This carrier takes a tape cartridge (105.4 x 102 x 21.5 mm) 24 mm into a drive, lowers it 4 mm onto four 7 mm seats and sinks 1 mm further; 20,000 a year. At its lowest, with x from the cartridge's middle, y from the bezel and z from the drive's underside, the cartridge spans y = 2 to 104 from z = 11, the seats are at x = ±44, y = 20 and 94, and four 4 mm guide pins at y = 37 and 68, z = 21 stand out from both sides. A 36 mm drive chuck with a 5 mm screw head, 14.5 high, is centred at y = 53; the cartridge has a notch underneath at x = 29 to 39, from y = 89 back, and a shutter at its right rear corner that must be pushed open, and a user may push it in with 62 N. Two leaf springs, welded on top of the carrier at x = ±47 from y = 34 back, press the cartridge down, and a latch welded to the left wall holds it in.

The tray must be thin, stiff and weldable, so it is folded from 0.8 mm stainless steel 304 in a progressive die, with 0.4 mm of room at each side of the cartridge. The pins are welded into its walls.

Its floor lies at z = 10 and runs from y = 26 to 88, between the seats, so it can sink past them. A 44 mm hole clears the chuck. The screw head stands higher than the raised tray's underside, so an 8 mm slot runs 28 mm back from the chuck's centre to pass it all along the travel.

A flange 56 mm wide at the rear stops the cartridge. If 62 N pressed on its top edge, 11 mm up, the bend would see 62 x 11 / 6.0 = 114 MPa, well below yield.

A small flange at the right opens the shutter. It also stops a cartridge put in the wrong way round, whose solid corner meets it at y = 79.5. That corner is rounded by 2 mm and turns 62 N into up to 27 N sideways, so the flange's 13 mm foot would see 27 x 5 / 1.39 = 97 MPa. A bar at y = 92 enters the cartridge's notch. It is only a second stop behind the flange, and a weak one: 62 N on its top edge, 3.5 mm up, would give 62 x 3.5 / 0.853 = 254 MPa, above the yield of about 205 MPa. Lips over the front part of the walls carry the springs that keep the cartridge down; the lips themselves stand 1.3 mm above it as it rides on the floor.

CAD program (FreeCAD, mm):

```python
"""Tray. Its origin lies under the middle of the cartridge's width."""

import FreeCAD as App
import Part
from FreeCAD import Vector

CART_W, CART_L, CART_H = 105.4, 102, 21.5                   # LTO cartridge, ECMA-319
CART_X, CART_Y, CART_Z = -14, 2, 11
DATUM_Y = 94
TRAVEL = 24
OVERTRAVEL = 1
TRAY_T, TRAY_FRONT, TRAY_HALF, TRAY_FLOOR, TRAY_LIP = 0.8, 26, CART_W / 2 + 0.4, CART_Z - OVERTRAVEL, CART_Z + CART_H + 0.3
LEAF_X = 47
LEAF_Y = 34
BAR_XS = (30, 38)
BAR_Y = 92
CAM_YS = (37, 68)
CAM_Z = 21
CAM_D = 4
CHUCK = (CART_X, CART_Y + CART_L / 2)
Z = Vector(0, 0, 1)


def front(y):
    """The plane of x and z at y; it looks to the front."""
    return App.Placement(Vector(0, y, 0), App.Rotation(Vector(1, 0, 0), 90))


def side(x):
    """The plane of y and z at x; it looks to the right."""
    return App.Placement(Vector(x, 0, 0), App.Rotation(Vector(1, 1, 1), 120))


def folded(plane, corners, t, r, width):
    """Sheet of thickness t, left of a line through the corners, with inner bend radius r. Each bend is a right angle to the left."""
    points = [Vector(*p) for p in corners]
    lefts = [Z.cross(b - a).normalize() for a, b in zip(points, points[1:])]
    bends = [(corner + (a + b) * (r + t), a, b) for corner, a, b in zip(points[1:], lefts, lefts[1:])]
    inner_start, inner_end = points[0] + lefts[0] * t, points[-1] + lefts[-1] * t

    section = []
    last = points[0]
    for centre, a, b in bends:
        start, middle, end = (centre - way * (r + t) for way in (a, (a + b).normalize(), b))
        section += [Part.LineSegment(last, start), Part.Arc(start, middle, end)]
        last = end
    section += [Part.LineSegment(last, points[-1]), Part.LineSegment(points[-1], inner_end)]
    last = inner_end
    for centre, a, b in reversed(bends):
        start, middle, end = (centre - way * r for way in (b, (a + b).normalize(), a))
        section += [Part.LineSegment(last, start), Part.Arc(start, middle, end)]
        last = end
    section += [Part.LineSegment(last, inner_start), Part.LineSegment(inner_start, points[0])]

    sheet = Part.Face(Part.Wire([curve.toShape() for curve in section])).extrude(Z * width)
    sheet.Placement = plane
    return sheet


half, low, lip, rear = TRAY_HALF + TRAY_T, TRAY_FLOOR - TRAY_T, TRAY_LIP + TRAY_T, CART_Y + CART_L

tray = folded(front(LEAF_Y + 12), [(5 - LEAF_X, lip), (-half, lip), (-half, low), (half, low), (half, lip), (LEAF_X - 5, lip)], TRAY_T, TRAY_T, LEAF_Y + 12 - TRAY_FRONT)
tray = tray.fuse(folded(front(76), [(-half, lip - 2 * TRAY_T), (-half, low), (half, low), (half, lip - 2 * TRAY_T)], TRAY_T, TRAY_T, 76 - TRAY_FRONT))
tray = tray.fuse(
    Part.makeBox(2 * half - 4 * TRAY_T, DATUM_Y - 6 - TRAY_FRONT, TRAY_T, Vector(2 * TRAY_T - half, TRAY_FRONT, low))
)
tray = tray.fuse(folded(side(-30), [(rear - 20, low), (rear + TRAY_T, low), (rear + TRAY_T, CART_Z + 10)], TRAY_T, TRAY_T, 56))     # the cartridge's stop
# A bar enters the notch under the cartridge; a flange below the tape opens the shutter, and is the first to stop a cartridge put in any other way round
tray = tray.fuse(folded(side(BAR_XS[0]), [(rear - 20, low), (BAR_Y, low), (BAR_Y, CART_Z + 2.5)], TRAY_T, TRAY_T, BAR_XS[1] - BAR_XS[0]))
tray = tray.fuse(folded(front(DATUM_Y - 6), [(half - 8, low), (half, low), (half, 12.4)], TRAY_T, TRAY_T, 13))
tray = tray.fuse(folded(front(DATUM_Y - 6), [(half, 12), (half, 15), (half - 2.8, 15)], TRAY_T, TRAY_T, 8.5))
tray = tray.removeSplitter()

# clears the chuck, and its screw all along the travel
clearance = Part.makeCylinder(22, TRAY_T, Vector(0, CHUCK[1], low)).fuse(
    Part.makeBox(8, TRAVEL + 4, TRAY_T, Vector(-4, CHUCK[1], low))
)
tray = tray.cut(clearance)
for y in CAM_YS:
    tray = tray.cut(Part.makeCylinder((CAM_D + 0.05) / 2, 2 * half, Vector(-half, y, CAM_Z), Vector(1, 0, 0)))

result = tray.removeSplitter()
Part.show(result)
```
